- Job: lifts one corner of a 57 g toy quadcopter, turning anticlockwise seen from above.
- Datum: the motor's axis, and the top of the motor's cap as height 0.
- Motor shaft: plain steel, 0.8 mm in diameter, its tip at height 4.4.
- Ring round the rotor: 23 mm in radius at height 0.2, opening upward. Spokes lie below height 0. Nothing limits the height above.
- Thrust: 0.14 N in hover at about 27,000 rpm, 0.21 N flat out at 33,500 rpm. The motor gives at most 0.98 mN·m.
- It must stay on the shaft in flight, yet a player can replace it without tools.
- It must not be confused with the clockwise propeller. The frame shows two raised dots at anticlockwise places.
- Air 0 to 40 °C; it hits furniture now and then.
- 400,000 a year.

Two blades and a hub in one moulding need no assembly. I choose PA6 because it fills thin blades and bends in a knock. The blades reach 21.4 mm, about 1.5 mm less than the ring's narrowest radius. Their chord peaks at 7.6 mm, or 7.3 mm seen from above, and the angle falls from 27° at the root to 11° at the tip, because the tip moves faster.

They are about 0.65 mm thick over the outer half and thicken toward the hub. At 33,500 rpm a blade of about 0.08 g, centred 11.6 mm out, pulls with some 11 N. Over roughly 2.3 mm² at the hub that is only about 5 MPa.

The bore grips the 0.8 mm shaft on three flats, 0.7 mm across in the sense of a circle touching all three. The flats crush locally, so the 3.6 mm hub is hardly stretched. A cone at the mouth finds the shaft. Two pips on each blade's root match the frame's two dots.

CAD program (CadQuery, mm):

```python
"""Propeller CCW. Here z = 0 is the hub's underside, 0.5 mm above the top of the motor's cap.
MOTOR_Z and PROP_Z are heights above the foot of the motor's cup."""

import math
import cadquery as cq


def tan(degrees):
    return math.tan(math.radians(degrees))


MOTOR_L = 16.0
MOTOR_Z = 3.2
SHAFT_L = 6.0
PROP_Z, HUB_D, HUB_H, BLADE_Z = 21.3, 3.6, 5.7, 3.3
HUB_BORE, HUB_GRIP = 0.92, 0.7  # three flats in the bore crush on the shaft, so that the hub is hardly stretched
BLADE = [(1.0, 2.4, 27, 0.9), (3.5, 4.6, 26, 0.75), (7, 6.6, 21, 0.7), (11, 7.3, 17, 0.65), (15, 6.9, 14, 0.65),
         (19, 5.8, 12, 0.65), (20.7, 5.1, 11, 0.65), (21.4, 3.4, 11, 0.6)]  # the least thickness that fills
BLADE_FORM = [(-1, 0.35), (-0.75, 0.75), (-0.35, 0.97), (0.15, 1), (0.6, 0.95), (0.88, 0.7), (1, 0.35)]  # place along the chord, share of the thickness
BLADE_CAMBER = 0.05
PIP_D = 0.9
PIP_H = 0.25
PIP_PITCH = 1.4
BLADE_PIP_R = 4.4
PIPS = {-1: 1, 1: 2}


def eased(rows, at):
    """The row at a place between the given ones, on smooth curves that never overshoot."""
    rates = [[(v - u) / (b[0] - a[0]) for u, v in zip(a, b)] for a, b in zip(rows, rows[1:])]
    slopes = [rates[0], *([2 * p * q / (p + q) if p * q > 0 else 0 for p, q in zip(a, b)] for a, b in zip(rates, rates[1:])), rates[-1]]
    k = sum(row[0] <= at for row in rows[1:-1])
    h = rows[k + 1][0] - rows[k][0]
    t = (at - rows[k][0]) / h
    return [(1 + 2 * t) * (1 - t) ** 2 * a + t * (1 - t) ** 2 * h * p + t * t * (3 - 2 * t) * b + t * t * (t - 1) * h * q
            for a, b, p, q in zip(rows[k], rows[k + 1], slopes[k], slopes[k + 1])][1:]


def post(x, y, z0, z1, d, draft):
    """A boss, pin or hole that has diameter d at z0 and narrows toward z1."""
    height = abs(z1 - z0)
    return cq.Solid.makeCone(d / 2, d / 2 - height * tan(draft), height, cq.Vector(x, y, z0), cq.Vector(0, 0, z1 - z0))


def turned(points):
    """An outline of (radius, z) points, revolved about z."""
    return cq.Workplane("XZ").polyline(points).close().revolve(360, (0, 0, 0), (0, 1, 0))


def blade_mean(u, chord, angle):
    """Height of a blade's cambered mean line: u runs from -1 at the trailing edge to 1 at the leading edge, which is at +y and high."""
    return BLADE_Z + u * chord / 2 * tan(angle) + (1 - u * u) * BLADE_CAMBER * chord


def blade_section(radius, chord, angle, thick):
    """A thin cambered section with a round nose and a fine trailing edge."""
    back, face = ([cq.Vector(radius, u * chord / 2, blade_mean(u, chord, angle) + side * share * thick / 2) for u, share in BLADE_FORM] for side in (1, -1))
    along = [u + 1 for u, _ in BLADE_FORM]
    return cq.Wire.assembleEdges([
        cq.Edge.makeSpline(back, parameters=along),
        cq.Edge.makeLine(back[-1], face[-1]),
        cq.Edge.makeSpline(face, parameters=along),
        cq.Edge.makeLine(face[0], back[0]),
    ])


def blade_rows():
    return [(r, *eased(BLADE, r)) for r in (1, 3, 5, 7.5, 10, 12.5, 15, 17.2, 19, 20.2, 21, 21.4)]


def blade_pips(hand):
    rows = [(r, *eased(BLADE, r)) for r in (BLADE_PIP_R + k * PIP_PITCH for k in range(PIPS[hand]))]
    return [post(r, 0, z := blade_mean(0, chord, angle), z + thick / 2 + PIP_H, PIP_D, 10) for r, chord, angle, thick in rows]


hand = 1

r = HUB_D / 2
propeller = turned([(0, 0), (r - 0.15, 0), (r, 2), (r, HUB_H - 1.1), (r - 0.15, HUB_H - 0.5), (r - 0.7, HUB_H), (0, HUB_H)])

blade = cq.Solid.makeLoft([blade_section(*row) for row in blade_rows()])
for shape in [blade, *blade_pips(hand)]:
    tool = cq.Workplane(obj=shape)
    propeller = propeller.union(tool).union(tool.rotate((0, 0, 0), (0, 0, 1), 180))

depth = MOTOR_Z + MOTOR_L + SHAFT_L - PROP_Z
flats = cq.Workplane("XY").polygon(3, 2 * HUB_GRIP).extrude(depth)
bore = cq.Workplane("XY").circle(HUB_BORE / 2).extrude(depth).intersect(flats)
propeller = propeller.cut(bore).cut(turned([(0, 0), (0.65, 0), (0, 0.65)]))

result = propeller
```
